At the top of a lander's weather boom sits a round can with a sensor in it. Its floor is to be designed; one a year.

Datum: the can's axis, on the underside of the floor.

- Below: a bent sheet saddle with a flat top, 1.5 mm thick and reaching 18 mm to either side of the boom's line. It has three Ø3.4 holes along that line, at −18, 0 and 18 mm.
- Above: an air sensor, Ø16 x 70, upright on the axis, with an M3 thread in its foot.
- Around: a tube, Ø64 outside with a 1 mm wall. It must come off for work on the sensor without disturbing the saddle.
- The sensor's Ø2 lead comes up beside the saddle, through a grommet for a Ø5 hole in 3 mm.
- The can weighs about 0.17 kg in all, and the boom's drive feels every gram.

Weight at the top of the boom is costly, so the base is a thin cup: a 3 mm floor and a 3.5 mm rim, turned from 6061-T6. Both are just thick enough to hold threads, which saves nuts inside the can.

The floor has two M3 threads at ±18 mm for the saddle. The middle hole is a clear Ø3.4, so one screw from below passes through saddle and floor into the sensor's foot.

The rim is Ø61.8 and 8 mm high, and slides into the tube with 0.1 mm all round. A lip of Ø64, 2 mm high, stops the tube and ends flush with it. Two M2.5 screws from the sides hold the tube; without them it lifts off, and the saddle's screws stay put.

The lead's Ø5 hole lies 8 mm along the boom's line and 22 mm beside it. Its edge is 1.5 mm outside the saddle, and the grommet still fits inside the rim.

CAD program (CadQuery, mm):

```python
"""Can base."""

import cadquery as cq

CLEAR = {2: 2.4, 2.5: 2.9, 3: 3.4, 4: 4.5, 5: 5.5, 6: 6.6, 8: 9}
LEAD = 0.5  # lead-in chamfer
TIP_HOLE = 5
GLUE_GAP = 0.1
SADDLE_SCREWS = (-18, 18)
TIP_D = 64
TIP_T = 1
TIP_BASE_T, TIP_SCREW_Z, TIP_LEAD = 10, 6, (8, -22)

TIP_BORE = TIP_D - 2 * TIP_T - 2 * GLUE_GAP

part = (
    cq.Workplane("XZ")
    .polyline([
        (0, 0),
        (TIP_D / 2, 0),
        (TIP_D / 2, 2),
        (TIP_BORE / 2, 2),
        (TIP_BORE / 2, TIP_BASE_T - LEAD),
        (TIP_BORE / 2 - LEAD, TIP_BASE_T),
        ((TIP_BORE - 7) / 2, TIP_BASE_T),
        ((TIP_BORE - 7) / 2, 3),
        (0, 3),
    ])
    .close()
    .revolve(360, (0, 0), (0, 1))
)

screws = (
    cq.Workplane("YZ", origin=(0, 0, TIP_SCREW_Z))
    .circle(2.5 / 2)
    .extrude(TIP_BORE / 2, both=True)
)
saddle = (
    cq.Workplane("XY")
    .pushPoints([(x, 0) for x in SADDLE_SCREWS])
    .circle(3 / 2)
    .extrude(3)
)
centre = cq.Workplane("XY").circle(CLEAR[3] / 2).extrude(3)
lead = cq.Workplane("XY").center(*TIP_LEAD).circle(TIP_HOLE / 2).extrude(3)

result = part.cut(screws).cut(saddle).cut(centre).cut(lead)
```
